Six places in our robot need the same distance piece, thirty a year. It goes on a 12 mm shaft or stem and fills a gap of 8 mm between the inner ring of a ball bearing and the part next to it.

The bearing's inner ring is 17.1 mm in diameter at its face. Beyond that come the seal and the outer ring, which move relative to it and must not be touched. An end screw or nut clamps the whole stack with up to 5 kN. The distance piece turns with the shaft. Four of the six see no other load. The two under the caster heads also pass the weight on their caster from the bearing to the fork, whose wheel stands 45 mm behind the stem; reckon with the whole robot, 66 kg, on one caster. Indoors, lightly oiled.

Only two sizes are open: the outside diameter and the fit on the shaft. At 16 mm outside, the ring bears on the inner race and stays 0.5 mm inside its edge all round, so it can't rub the seal. The bore is 12.1 mm, which slides on by hand but can't sit far off centre.

The length is 8 mm. Both faces should be turned square to the bore, because a tilted face would cock the bearing when the stack is clamped.

Inside the 0.2 mm chamfers, the face has 68 mm². At 5 kN that is about 73 MPa, which free-cutting steel takes easily. Under a caster, 66 kg add 0.65 kN, or 10 MPa, and a bending moment of 29 N m. Ring and stem, clamped together, share that moment, which puts about 83 MPa more on the ring's edge. The sum of some 170 MPa is still about half of what drawn free-cutting bar takes before it yields. Aluminium would carry it too, but its faces would mark sooner against a hard race. The ring is turned and parted off from bar.

The model, in OpenSCAD:

```openscad
// Wide ring.

$fn = 96;

JOURNAL = 12;
RING_D = 16;
RING_WIDE = 8;
RING_PLAY = 0.1;

// A half section (radius, z), ready to revolve about z.
module tube_section(bore, d, length, edge) {
    polygon([
        [bore / 2 + edge, 0],
        [d / 2 - edge, 0],
        [d / 2, edge],
        [d / 2, length - edge],
        [d / 2 - edge, length],
        [bore / 2 + edge, length],
        [bore / 2, length - edge],
        [bore / 2, edge]
    ]);
}

rotate_extrude()
    tube_section(JOURNAL + RING_PLAY, RING_D, RING_WIDE, 0.2);
```
